Turning plate of a telescope turntable. Datum: its vertical axis.
- Below: a bonded steel track, 632 to 688 mm across, runs on six rollers.
- Rim: a bonded band, 762 mm outside, 1.5 mm thick, 20 mm high.
- Centre: a bearing housing, 56 mm across, located by the yoke; M5 screw ends at radius 38, at 60°, 180° and 300°.
- Yoke on top: eight M8 at (±100, ±230) and (±100, ±286), tightened from above only.
- Six M8 socket screws at radius 280 underneath must be reachable with a 5 mm key, from a place at 149° that the azimuth drive's removable hood covers.
- 4.2 mm tapping screws from above: (141, -75), (225, -75), (158, 130), (208, 130), (-294, 201), (-311, 175), (-284, 111), (-306, 94), (-183, 234), (-266, 67), (-343, 100), (-175, 160), (-153, 185), (148, 255), (-175, 40), (-155, 255).
- Load: 780 N, plus 170 N m of tilt.
- Dew. One a year.

Plywood 18 mm thick gives a stiff disc that takes wood screws anywhere and bonds well to band and track. For one piece a year it needs only a router. Rim and centre hole are cut in one set-up, so they run true to each other, and paint seals the wood.

The disc is 758.6 mm across, which leaves 0.2 mm all round for adhesive inside the band. The 57 mm centre hole gives the housing 1 mm of play, since the yoke locates it.

Nobody can hold a nut underneath, so the eight yoke holes are 10 mm wide for pronged tee nuts. The outer ones lie 303 mm from the axis, where a 22 mm nut flange just stays inside the track.

One 10 mm hole at radius 280 is enough for the screws below: with the hood off, the plate is turned until it stands over each. The wood screws get 3 mm pilots.

The part in FreeCAD (millimetres):

```python
"""Upper plate."""

import FreeCAD as App
import Part
from FreeCAD import Vector
from math import cos, radians, sin

SIDES = (-1, 1)
CLEAR = {3: 3.4, 4: 4.5, 5: 5.5, 6: 6.6, 8: 9, 12: 12.5}
WOOD_PILOT = 3
TURRET_D, PLATE_T, WOOD_PLAY = 762, 18, 1
FOOT_R = 280
TRIPOD = (60, 180, 300)
BAND_T = 1.5
BOND = 0.2
HOUSING_D = 56
HOUSING_SCREW_R = 38
TEE_NUT_D = 10
KEY_HOLE_D = 10
KEY_HOLE_ANGLE = 149
YOKE_BOLTS = [(sx * 100, sy * y) for y in (230, 286) for sy in SIDES for sx in SIDES]  # the yoke's M8 screws
DRIVE_ANGLE = 129
TREAD_D = 25
DRIVE_R = (TURRET_D + TREAD_D) / 2
ARM_T = 4
ARM_TAB_X = -80
SPRING_Y = 165
SPRING_L = 35
JACK_L = 27
SPRING_SEAT_X = ARM_TAB_X - SPRING_L - JACK_L - ARM_T
SPRING_SEAT_SCREWS = [(-52, 102), (-62, 132), *[(SPRING_SEAT_X + 18, SPRING_Y + s * 14) for s in SIDES]]
HOOD_SCREWS = ((-96, -5), (-174, 165), (-100, 204))
BOX_AT = (183, 45)
BOX_SCREWS = [(s * x, y) for x, y in ((42, -120), (25, 85)) for s in SIDES]
CLIP_SCREW = 10
CAMERA_CLIPS = ((-165, 160, 180), (-143, 185, 180), (138, 255, 0))
MOTOR_CLIPS = ((-175, 50, 270), (-145, 255, 180))


def polar(radius, angle):
    return radius * cos(radians(angle)), radius * sin(radians(angle))


def on_turret(point):
    """A point of the azimuth drive, in the turret's x and y."""
    p = App.Rotation(Vector(0, 0, 1), DRIVE_ANGLE).multVec(Vector(DRIVE_R + point[0], point[1], 0))
    return p.x, p.y


HOUSING_SCREWS = [polar(HOUSING_SCREW_R, a) for a in TRIPOD]
KEY_HOLE = polar(FOOT_R, KEY_HOLE_ANGLE)
TURRET_PILOTS = [(BOX_AT[0] + x, BOX_AT[1] + y) for x, y in BOX_SCREWS] + [on_turret(p) for p in (*SPRING_SEAT_SCREWS, *HOOD_SCREWS)]
TURRET_CLIPS = (*CAMERA_CLIPS, *MOTOR_CLIPS)
CLIP_PILOTS = [(x + CLIP_SCREW * cos(radians(a)), y + CLIP_SCREW * sin(radians(a))) for x, y, a in TURRET_CLIPS]


def holes(points, d):
    """Through holes along z."""
    return [Part.makeCylinder(d / 2, PLATE_T + 2, Vector(x, y, -1)) for x, y in points]


plate = Part.makeCylinder((TURRET_D - 2 * BAND_T - 2 * BOND) / 2, PLATE_T)
plate = plate.cut(
    holes([(0, 0)], HOUSING_D + WOOD_PLAY)
    + holes(YOKE_BOLTS, TEE_NUT_D)
    + holes([KEY_HOLE], KEY_HOLE_D)
    + holes(HOUSING_SCREWS, CLEAR[5])
    + holes(TURRET_PILOTS + CLIP_PILOTS, WOOD_PILOT)
)

result = plate
Part.show(result)
```
